Design the panel that closes each end of a painted dresser between its front and rear posts. Each dresser has two, so 1,000 are needed a year; one design for both ends is preferred.

Measure x inwards from the outer face, y from the case front and z from the floor, in mm.

- Front post: face at y = 68. Rear post: face at y = 400. Both are bored for 8 x 35 dowels, 18 deep, at x = 9, z = 217, 417, 617 and 817.
- Blocks inside the panel start at x = 18; it may not pass that.
- Lower edge level with the rails at z = 159; the top lies on it at z = 875.
- Three blocks carry drawer slides on the inner face, centred at z = 207, 438 and 669. Each has two 8 x 35 dowels, 24 deep in the block, at y = 122 and 346.
- Each block brings 180 N down, or about 200 N up at y = 379 when a child leans on an open drawer.
- Humidity swings from 35 to 65%.

A wide surface that must stay flat and keep its width between two glued posts suits plywood. An 18 mm sheet fills the space up to the slide blocks and needs no thicknessing. It is cut on the router, bored and painted; the posts cover both long edges.

The panel is 332 mm wide and 716 mm high. Each long edge has four dowel holes 18 mm deep, half a dowel. The six holes for the slide blocks are only 12 mm deep, which leaves 6 mm so that nothing shows outside.

The block dowels lie 112 mm either side of the panel's middle. Turned half round about its upright axis, the same panel therefore fits the other end, and one program makes both.

The model, in CadQuery:

```python
"""Side. x and z run as in the brief; y runs from the panel's middle, 234 behind the case front."""

import cadquery as cq

DEPTH = 495
HEIGHT = 895
TOP_T = 20
OVERHANG = 5
BOARD = 18
CLEAR = 159  # under the rails and the sides
POST = 68
REAR_POST = 90
RAIL_T = 20
CASE_D = DEPTH - OVERHANG
CASE_TOP = HEIGHT - TOP_T
SIDE_W, SILL = CASE_D - POST - REAR_POST, CLEAR + RAIL_T
SIDE_Y = POST + SIDE_W / 2
GAP = 3
FRONT_H = (CASE_TOP - SILL - 4 * GAP) / 3
LEVELS = [SILL + GAP + i * (FRONT_H + GAP) for i in range(3)]
SLIDE_H = 50
BEARER_Z = SLIDE_H / 2
DOWEL_D = 8
SHALLOW = 12
EVEN = 18
SIDE_ZS = [CLEAR + 58 + 200 * i for i in range(4)]
BEARER_YS = [SIDE_Y - 112, SIDE_Y + 112]

# the same both ways round; its ash veneer isn't drawn
side = cq.Workplane("XY", origin=(0, 0, CLEAR)).box(
    BOARD, SIDE_W, CASE_TOP - CLEAR, centered=(False, True, False)
)
for s in (-1, 1):
    side = side.cut(
        cq.Workplane("XZ", origin=(0, s * SIDE_W / 2, 0))
        .pushPoints([(BOARD / 2, z) for z in SIDE_ZS])
        .circle(DOWEL_D / 2)
        .extrude(s * EVEN)
    )
side = side.cut(
    cq.Workplane("YZ", origin=(BOARD, 0, 0))
    .pushPoints([(y - SIDE_Y, z + BEARER_Z) for y in BEARER_YS for z in LEVELS])
    .circle(DOWEL_D / 2)
    .extrude(-SHALLOW)
)

result = side
```
